Design the pin on which the door of a laboratory vacuum cabinet swings. There are two hinges, each with its own pin: 6,000 pins a year.

- Each hinge has two plastic lugs on the cabinet with the door's knuckle between them. From the upper lug's top face to the lower lug's bottom face is 60 mm.
- The lugs' holes are 6.1 mm. The knuckle's hole is a slot, 6.2 x 7.6 mm, in which the door moves 1.4 mm when vacuum draws it in.
- The lugs are flat for 10 mm round the axis. The cabinet's side is 15 mm from the axis.
- The pin goes in from above once the door is in place. Over the lower hinge there is 120 mm of free height. It must not work its way out.
- Load: pressing the door shut takes 45 N at its free edge, and the seal then pushes each pin with about 45 / 2 = 22 N. The door's weight, an estimated 1.5 kg, adds 15 x 195 / 180 = 16 N sideways.
- It sits outside the vacuum and is wiped with wet detergent.

The two loads together make about 27 N across the pin. Even in the middle of a 60 mm span that would bend it with only 27 x 60 / 4 / 21 = 19 MPa, so strength doesn't set the diameter. The holes do: 6 mm turns freely in 6.1 mm.

A head above and a clip below keep the pin in. The head is 10 mm wide, so it covers the hole by about 2 mm all round, and its top edge is rounded to 2.5 mm for the cleaning cloth. It takes about 7 mm of 6 mm wire, little more than one diameter, which is easily upset. Cold heading therefore suits 6,000 a year, and no 10 mm bar has to be turned away.

The groove for a standard size 5 clip is rolled to 5 mm diameter. It starts 60.4 mm under the head, so the clip slips in below the 60 mm hinge without pinching the lugs. Nearly 2 mm of pin remains beyond it as a shoulder, with a 0.5 mm chamfer to find the holes.

Stainless 304, passivated, doesn't rust under wet wiping.

The model, in FreeCAD:

```python
"""Hinge pin."""

import math

import FreeCAD as App
import Part
from FreeCAD import Vector

PIN_D = 6
PIN_L = 63
PIN_HEAD_D = 10
PIN_HEAD_H = 3
PIN_HEAD_R = 2.5
CLIP_D, CLIP_T, CLIP_AT = 5, 0.7, 60.4  # groove for a DIN 6799 clip, size 5

r = PIN_D / 2

# half profile in the XZ plane, from below the head's rounding round to its top
outline = Part.makePolygon([Vector(x, 0, z) for x, z in (
    (PIN_HEAD_D / 2, PIN_HEAD_H - PIN_HEAD_R),
    (PIN_HEAD_D / 2, 0),
    (r, 0),
    (r, -CLIP_AT),
    (CLIP_D / 2, -CLIP_AT),
    (CLIP_D / 2, -CLIP_AT - CLIP_T - 0.05),
    (r, -CLIP_AT - CLIP_T - 0.05),
    (r, 0.5 - PIN_L),
    (r - 0.5, -PIN_L),
    (0, -PIN_L),
    (0, PIN_HEAD_H),
    (PIN_HEAD_D / 2 - PIN_HEAD_R, PIN_HEAD_H),
)])

# rounding of the head's top edge
cx, cz = PIN_HEAD_D / 2 - PIN_HEAD_R, PIN_HEAD_H - PIN_HEAD_R
d = PIN_HEAD_R * math.sqrt(0.5)
rounding = Part.Arc(
    Vector(cx, 0, PIN_HEAD_H),
    Vector(cx + d, 0, cz + d),
    Vector(PIN_HEAD_D / 2, 0, cz),
).toShape()

half = Part.Face(Part.Wire(outline.Edges + [rounding]))
pin = half.revolve(Vector(0, 0, 0), Vector(0, 0, 1), 360)

result = pin
Part.show(result)
```
